A hospital robot has a steel floor plate and, above it, an aluminium deck that carries batteries, electronics and a lamp tower. Posts hold the two apart.

- Floor plate: 5 mm mild steel, with a 12 mm hole for each post. Its top is the datum, z = 0.
- Deck: 5 mm thick, underside at z = 185, with a 9 mm hole on the same axis. An M8 x 20 screw comes down through it, and is undone for repairs.
- Load on each post: up to 340 N downward, and 30 N sideways at the top.
- The joint at the floor is never undone.
- Indoors, with occasional damp from floor cleaning.
- 1,200 a year.

The load is small: 30 N at 185 mm bends a 25 mm bar to under 4 MPa. The diameter is chosen for its ends. It gives the deck a seat 7.5 mm wide round its hole, and leaves a shoulder over 6 mm wide that stands on the floor plate for welding.

S235 bar welds readily to the mild steel floor and is coated with it. Both ends are turned, so that the length between shoulder and top face, 185 mm, is held on the lathe and the deck lies flat.

A spigot 11.8 mm across and 4 mm long drops into the 12 mm hole and places the post without a jig; it ends 1 mm short of the plate's lower face. The M8 thread is 18 mm deep. The screw reaches 15 mm into it past the deck, so it clamps before it runs out of thread.

The model, in CadQuery:

```python
"""Deck post."""

import cadquery as cq

floor_z = 155
floor_t = 5
bay_z = floor_z + floor_t
deck_z = 350
deck_t = 5
wall_h = deck_z - deck_t - bay_z
post_d = 25
post_spigot = 12


def turn(profile):
    """Revolves (radius, z) about z."""
    return cq.Workplane("XZ").polyline(profile).close().revolve(360, (0, 0), (0, 1))


PITCH = {3: 0.5, 4: 0.7, 5: 0.8, 6: 1, 8: 1.25}
TAP_DRILL = {3: 2.5, 4: 3.3, 5: 4.2, 6: 5, 8: 6.8}


def blind_taps(body, d, depth, at, face):
    """Tapped holes into a face, drilled three pitches deeper than their threads."""
    body = body.faces(face).workplane(origin=(0, 0, 0)).pushPoints(at).hole(d, depth)
    return (
        body.faces(face)
        .workplane(origin=(0, 0, 0))
        .pushPoints(at)
        .hole(TAP_DRILL[d], depth + 3 * PITCH[d])
    )


post_profile = [
    (post_spigot / 2 - 0.6, -4),
    (post_spigot / 2 - 0.1, -3.5),
    (post_spigot / 2 - 0.1, 0),
    (post_d / 2, 0),
    (post_d / 2, wall_h - 0.5),
    (post_d / 2 - 0.5, wall_h),
]
post_thread = 18

post = turn([(0, post_profile[0][1]), *post_profile, (0, wall_h)])
post = blind_taps(post, 8, post_thread, [(0, 0)], ">Z")

result = post
```
